- The pinion sits on a servomotor's shaft and drives the first gear stage of a robot's swing axis.
- Shaft: 35 mm diameter, 65 mm long from the motor's flange, with a key 10 mm wide that stands 3 mm proud.
- Mating gear: module 2.5, 110 teeth, 20° pressure angle. Its teeth lie 48 to 68 mm from the motor's flange, and its axis is 167.5 mm from the shaft's.
- Torque up to 52 N m both ways, at up to 3,130 rpm, in grease. Play shows at the arm's end.
- Motor and pinion go in together through a 90 mm hole.
- 300 a year.

The centre distance fixes the teeth: 2 × 167.5 / 2.5 − 110 = 24. Their tip diameter of 65 mm passes the 90 mm hole.

The tooth force is 52 N m / 0.03 m = 1.7 kN. That is modest, but it reverses at every move, so I use 16MnCr5, hobbed and case hardened, with the bore ground afterwards to run true. The teeth are 24 mm wide and overlap the gear by 2 mm at each side, which covers errors in axial position.

Toward the motor a 51 mm hub lengthens the grip on the shaft. It is smaller than the 53.75 mm tooth root, so the hob runs out freely. Over the keyway about 5.5 mm of metal remains under the teeth. An M8 set screw through the hub, a quarter turn from the key, stops the pinion creeping along the shaft.

The model, in FreeCAD:

```python
"""Swing pinion."""

import math
import FreeCAD as App
import Part
from FreeCAD import Vector

LEAD_IN = 0.8
BACKLASH = 0.12

shaft, key = 35, (10, 3.3)  # 7.5 kW, 48 N m
module, pinion = 2.5, 24
hub, start, teeth, end = 51, 14, 46, 70
lock_m, lock_at = 8, 30


def polygon(points):
    """A lathe section of (radius, height) points."""
    corners = [Vector(r, 0, h) for r, h in points]
    return Part.Face(Part.makePolygon(corners + corners[:1]))


def gear_outline(module, teeth, h):
    """Involute teeth, 20 degrees, the first on +x."""
    pitch = module * teeth / 2
    base, tip, root = pitch * math.cos(math.radians(20)), pitch + module, pitch - 1.25 * module

    def roll(r):
        a = math.acos(min(1, base / r))
        return math.tan(a) - a

    def half(r):
        return (math.pi * module / 2 - BACKLASH) / (2 * pitch) + roll(pitch) - roll(r)

    def at(r, a):
        return Vector(r * math.cos(a), r * math.sin(a), h)

    edges = []
    radii = (base, (base + tip) / 2, tip)
    for k in range(teeth):
        mid = math.tau * k / teeth
        following = mid + math.tau / teeth
        rising = [at(r, mid - half(r)) for r in radii]
        falling = [at(r, mid + half(r)) for r in radii[::-1]]
        gap = [at(root, mid + half(base)), at(root, following - half(base))]
        edges += [
            Part.Arc(*rising).toShape(),
            Part.LineSegment(rising[2], falling[0]).toShape(),
            Part.Arc(*falling).toShape(),
            Part.LineSegment(falling[2], gap[0]).toShape(),
            Part.LineSegment(gap[0], gap[1]).toShape(),
            Part.LineSegment(gap[1], at(base, following - half(base))).toShape(),
        ]
    return Part.Face(Part.Wire(edges))


# A lathe section, anticlockwise, with its square outside corners chamfered.
edge = 0.5
bore_r, hub_r, tip_r = shaft / 2, hub / 2, module * (pinion + 2) / 2
section = polygon([
    (hub_r - edge, start),
    (hub_r, start + edge),
    (hub_r, teeth),
    (tip_r - edge, teeth),
    (tip_r, teeth + edge),
    (tip_r, end - edge),
    (tip_r - edge, end),
    (bore_r + edge, end),
    (bore_r, end - edge),
    (bore_r, start + edge),
    (bore_r + edge, start),
])
gear = section.revolve(Vector(0, 0, 0), Vector(0, 0, 1), 360)

# Teeth
h0, h1 = teeth - 1, end + 1
toothed = gear_outline(module, pinion, h0).extrude(Vector(0, 0, h1 - h0))
gaps = Part.makeCylinder(tip_r + 1, h1 - h0, Vector(0, 0, h0)).cut(toothed)
gear = gear.cut(gaps)

# Keyway
keyway = Part.makeBox(bore_r + key[1], key[0], 80, Vector(0, -key[0] / 2, 0))
gear = gear.cut(keyway)

# Tapped hole for the lock screw, through to the bore
depth = (hub - shaft) / 2 + 2
tap = Part.makeCylinder(lock_m / 2, depth + LEAD_IN, Vector(0, hub_r - depth, lock_at), Vector(0, 1, 0))
gear = gear.cut(tap)

result = gear
Part.show(result)
```
